Two belt stages in a motorised camera use the same driven pulley, so 40,000 are needed a year. Each stage must slow its motor at least 4:1 from an 18-tooth pulley, with a round-tooth belt of 2 mm pitch, 4 mm wide.

Measured from the face of the shaft's 19 mm collar, the belts run between 1.7 and 5.9 mm, and the next part stands at 6.8 mm. In one stage three screw heads stand nearer, at 4.6 mm, between 14 and 19.6 mm from the axis. The steel seat is 14 mm across with a flat 6.2 mm from the axis. It has a straight-knurled band 3 mm wide, 14.25 mm over its crests, and a groove for a 1 mm circlip that starts at 4.5 mm. Nothing may reach beyond a radius of 27 mm. The small pulley's flange guards the belt's edge away from the collar. At its full rated current the motor can put 0.27 N m into the pulley before it slips, and the parts run at up to about 58 °C.

Eighty teeth give 80 / 18 = 4.44:1, and the flange then reaches 26.5 mm of the 27 allowed. At the pitch radius of 25.5 mm, 0.27 N m is only 10.6 N of belt pull, so moulded acetal is strong enough and runs quietly.

The teeth lie along the mould's pull. A second flange would trap them, so there is one, 1 mm thick, on the collar side. The small pulley guards the other edge.

A solid disc would hit the screw heads, and would sink and go out of round as it cools. The middle is dished to a 2 mm web, leaving about 1.7 mm under the tooth grooves. The hub ends at 4.5 mm, so the circlip lies inside the dish, within the 6 mm width.

The bore is 13.92 mm with a flat at 6.16 mm, slightly tight on the seat. The knurl's crests bite in by 0.33 mm across the diameter, which keeps the grip when the acetal expands.

The part in CadQuery (millimetres):

```python
"""Large pulley."""

import math
import cadquery as cq

WALL = 2


def tan(angle):
    return math.tan(math.radians(angle))


HUB_D = 14
FLAT = 6.2
HUB_L = 4.5
PITCH = 2
LARGE_TEETH = 80
LAND = 0.254
FACE = 6
LARGE_R = LARGE_TEETH * PITCH / math.tau


def pin(d, tip, root, draft=0.5):
    """A drafted boss or core pin along z, d across at its tip."""
    wide = d / 2 + abs(root - tip) * tan(draft)
    return cq.Solid.makeCone(
        d / 2, wide, abs(root - tip), cq.Vector(0, 0, tip), cq.Vector(0, 0, root - tip)
    )


def keyed(d, flat):
    """A circle with one flat toward +y."""
    x = math.sqrt((d / 2) ** 2 - flat**2)
    return cq.Workplane("XY").moveTo(-x, flat).threePointArc((0, -d / 2), (x, flat)).close()


def toothed_disc(teeth, height):
    r = teeth * PITCH / math.tau - LAND
    groove = (
        cq.Workplane("XY")
        .polyline([(0.3, 0.65), (-0.75, 0.56), (-0.75, -0.56), (0.3, -0.65)])
        .close()
        .extrude(height)
        .edges("|Z")
        .edges("<X")
        .fillet(0.5)
        .val()
    )
    grooves = (
        cq.Workplane("XY")
        .polarArray(r, 0, 360, teeth)
        .eachpoint(lambda loc: groove.moved(loc))
    )
    return cq.Workplane("XY").circle(r).extrude(height).cut(grooves)


result = (
    toothed_disc(LARGE_TEETH, FACE)
    .union(cq.Workplane("XY").circle(LARGE_R + 1).extrude(1))
    .cut(cq.Workplane(obj=pin(2 * LARGE_R - 5.6, WALL, FACE, 1)))
    .union(cq.Workplane(obj=pin(HUB_D + 4, HUB_L, WALL, 1)))
    .cut(keyed(HUB_D - 0.08, FLAT - 0.04).extrude(FACE))
)
```
